- Purpose: spreads the load of a robot's upper body from four posts onto its waist, inside a thin bowl.
- Datum: the waist's axis, on the bowl's inner floor. The floor is flat out to radius 196 and 1.5 thick.
- Under the bowl: a waist flange of 150 diameter with six M8 threads on a 126 circle, the first on the x axis. Its screws come from above, through the bowl.
- Cable way: 76 diameter on the axis.
- Above: four posts of 20 diameter at x ±70, y ±122, each with an M6 thread in its foot.
- Nothing may stand out below.
- Worst load: 360 N down on one post, from 25 kg above and a child leaning with 150 N.
- Yearly need: one.

The bowl's 1.5 mm skin cannot take post loads, so a stiff disc has to bridge from the posts to the waist flange. The posts stand 141 from the axis and the flange ends at 75, which leaves a 66 mm arm. With 360 N and a 60 mm wide strip of 6 mm plate, the stress is 360 × 66 / 360 mm³ = 66 MPa. 5052-H32 yields near 190.

A radius of 160 leaves 12 mm of metal outside the countersinks and keeps the disc on the flat of the floor.

It is laser-cut flat. The posts' screws enter from below through 6.6 mm holes with 13.6 mm countersinks, so the plate lies flush on the bowl. Six 9 mm holes pass the waist screws and a 76 mm hole the cables. Two 60 mm openings lie at x ±115.

The model, in build123d:

```python
"""Floor plate."""

import math
from build123d import *

FLOOR_R = 160
PLATE_T = 6
TRUNK_D = 76
LOWER_POSTS = [(x, y) for x in (-70, 70) for y in (-122, 122)]
WAIST_PCD = 126
WAIST_ANGLES = range(0, 360, 60)
CLEAR = {3: 3.4, 3.5: 3.8, 4: 4.5, 5: 5.5, 6: 6.6, 8: 9, 10: 11}
UP = (Align.CENTER, Align.CENTER, Align.MIN)


def polar(r, angles, centre=(0, 0)):
    return [(centre[0] + r * math.cos(math.radians(a)), centre[1] + r * math.sin(math.radians(a))) for a in angles]


def pierce(points, d):
    """Round holes in the sketch that is being drawn."""
    with Locations(*points):
        Circle(d / 2, mode=Mode.SUBTRACT)


WAIST_BOLTS = polar(WAIST_PCD / 2, WAIST_ANGLES)
CSK_D = 13.6                                       # ISO 10642 M6

with BuildPart() as p:
    with BuildSketch():
        Circle(FLOOR_R)
        pierce([(0, 0)], TRUNK_D)
        pierce(WAIST_BOLTS, CLEAR[8])
        pierce(LOWER_POSTS, CLEAR[6])
        pierce(polar(115, (0, 180)), 60)
    extrude(amount=PLATE_T)
    with Locations(*LOWER_POSTS):
        Cone(CSK_D / 2, 0, CSK_D / 2, align=UP, mode=Mode.SUBTRACT)

result = p.part
```
